- One of two arms that carry a microplate platform from a lift carriage, through a slotted panel.
- Datum: the lift screw's axis at the carriage's mid-height; x to the right, y back, z up, in mm.
- Carriage: side face at x −26, with M4 threads at y −7, z ±21 and 4 mm dowels at y 4, z ±14.
- Panel: from y 14.5 to 24. Its slot is 8 wide, centred at x −27.5; passing through, stay within z ±34.
- Platform: underside at z 61, centred at y 95. It is screwed down from above with M4 at x −12, y 53 and 137, when nobody can reach beneath it.
- Keep between x −33 and 0 behind the panel; the other arm fills the far side.
- Load: 31 N at y 95, 150 N in a jam.
- 150 a year.

The arm must be thin in the slot and stiff upright, which is what a sheet on edge gives. I laser-cut it from 3.04 mm 5052-H32, fold it once and anodise it. In the 8 mm slot it has about 2.5 mm clear a side.

Through the panel the cheek is 58 mm high. In a jam, 150 N × 82 mm at the carriage's back gives 12,300 / 1,704 = 7 MPa. Behind the panel it rises to the platform, and its lower edge slopes up towards the tip.

The flange turns inward from y 35 to 149 and gives the platform a flat seat about 19 mm wide. Two 5.4 mm holes take self-clinching M4 nuts, so nobody has to hold a nut below. They lie 8 mm clear of the bend.

The two dowel holes are reamed to 4.03 mm and set the arm square; the 4.5 mm screw holes only clamp.

CAD program (build123d, mm):

```python
"""Left arm. Dowelled and screwed to a side of the carriage, it reaches through the partition; its flange carries the platform."""

from dataclasses import dataclass
from build123d import *

RIM = 1035
SHEET = 3.04
SHAFT_Y = 136
PLATFORM_T = 6
PICK_Z = RIM + 2                            # the base of the plate that is read and picked
SCREW_Y = 41
OVERTRAVEL, RESERVE = 2, 3                  # from a limit fork to its buffer; from the last plate's pick to the upper fork
CARRIAGE_W = 52
CARRIAGE_H = 60
CARRIAGE_FRONT = 15
BUFFER_H = 15
UPPER_Z = 1020                              # underside of the upper block
CARRIAGE_TOP = UPPER_Z - BUFFER_H - CARRIAGE_H / 2
FLOOR = PICK_Z + RESERVE + OVERTRAVEL - CARRIAGE_TOP    # platform floor above the middle of the carriage
ARM_TOP, ARM_FLANGE, ARM_HEEL, ARM_TOE = FLOOR - PLATFORM_T, (35, 149), 30, 4
PLATFORM_SCREW_X, PLATFORM_SCREW_Y = 12, (-42, 42)
ARM_SCREW_Y, ARM_SCREW_Z, ARM_DOWEL_Y, ARM_DOWEL_Z = -7, 21, 4, 14
CLINCH_D = 5.4                              # the hole for a self-clinching M4 nut
DOWN = (0, 0, -1)
SIDES = (-1, 1)
PITCH = {2: 0.4, 3: 0.5, 4: 0.7, 5: 0.8}


@dataclass
class Holes:
    """Like holes: their mouths, their way, diameter (of the thread, if tapped) and depth."""
    at: list
    along: tuple
    d: float
    depth: float
    kind: str = "plain"                     # plain, reamed, tapped (through) or blind (tapped)
    sink: float = 0
    counterbore: tuple = ()

    def places(self, out=0):
        """A place at each mouth, or so far outside it, with z pointing out of the hole."""
        way = -Vector(self.along)
        return [facing(Vector(p) + way * out, way) for p in self.at]


def facing(at, way):
    return Location(Plane(origin=at, z_dir=way))


def drill(*rows):
    for row in rows:
        with Locations(*row.places()):
            if row.sink:
                CounterSinkHole(row.d / 2, row.sink / 2, row.depth, 90)
            elif row.counterbore:
                CounterBoreHole(row.d / 2, row.counterbore[0] / 2, row.counterbore[1], row.depth)
            else:
                Hole(row.d / 2, row.depth)
            if row.kind == "blind":
                Hole((row.d - PITCH[row.d]) / 2, row.depth + 3 * PITCH[row.d])


def rounded(corners):
    """A face from corners (x, y, radius)."""
    with BuildSketch() as face:
        Polygon(*[c[:2] for c in corners], align=None)
        for x, y, radius in corners:
            if radius:
                fillet(face.vertices().sort_by_distance((x, y, 0))[0], radius)
    return face.sketch


def dowel_holes(side, out, d, depth):
    """For the two dowels that set an arm square: tight in the carriage, a slip fit in the arm."""
    return Holes([(side * (CARRIAGE_W / 2 + out), ARM_DOWEL_Y, b * ARM_DOWEL_Z) for b in SIDES], (-side, 0, 0), d, depth, "reamed")


ARM_DOWEL_HOLES = {s: dowel_holes(s, SHEET, 4.03, SHEET) for s in SIDES}
NEST_Y = SHAFT_Y - SCREW_Y
CHEEK_TOP = ARM_TOP - 2 * SHEET


def cheek_corners():
    """(y, z, radius) of a cheek, from the back of its bend round to the front of it."""
    front, z = 1 - CARRIAGE_FRONT, CARRIAGE_H / 2 - 1
    return [(ARM_FLANGE[1], CHEEK_TOP, 0), (ARM_FLANGE[1], z - 5, 5), (ARM_HEEL, -z, 10), (front, -z, 3), (front, z, 3), (ARM_FLANGE[0], z, 4), (ARM_FLANGE[0], CHEEK_TOP, 0)]


side = -1

x, t = side * CARRIAGE_W / 2, side * SHEET
with BuildPart() as arm:
    with BuildSketch(Plane.XZ.offset(-ARM_FLANGE[1])):
        add(rounded([(x + t, CHEEK_TOP - 1, 0), (x + t, ARM_TOP, 2 * SHEET), (side * ARM_TOE, ARM_TOP, 0),
                     (side * ARM_TOE, ARM_TOP - SHEET, 0), (x, ARM_TOP - SHEET, SHEET), (x, CHEEK_TOP - 1, 0)]))
    extrude(amount=ARM_FLANGE[1] - ARM_FLANGE[0])
    with BuildSketch(Plane.YZ.offset(x)):
        add(rounded(cheek_corners()))
        with Locations((ARM_SCREW_Y, -ARM_SCREW_Z), (ARM_SCREW_Y, ARM_SCREW_Z)):
            Circle(4.5 / 2, mode=Mode.SUBTRACT)
    extrude(amount=t)
    drill(Holes([(side * PLATFORM_SCREW_X, NEST_Y + y, ARM_TOP) for y in PLATFORM_SCREW_Y], DOWN, CLINCH_D, SHEET), ARM_DOWEL_HOLES[side])

result = arm.part
```
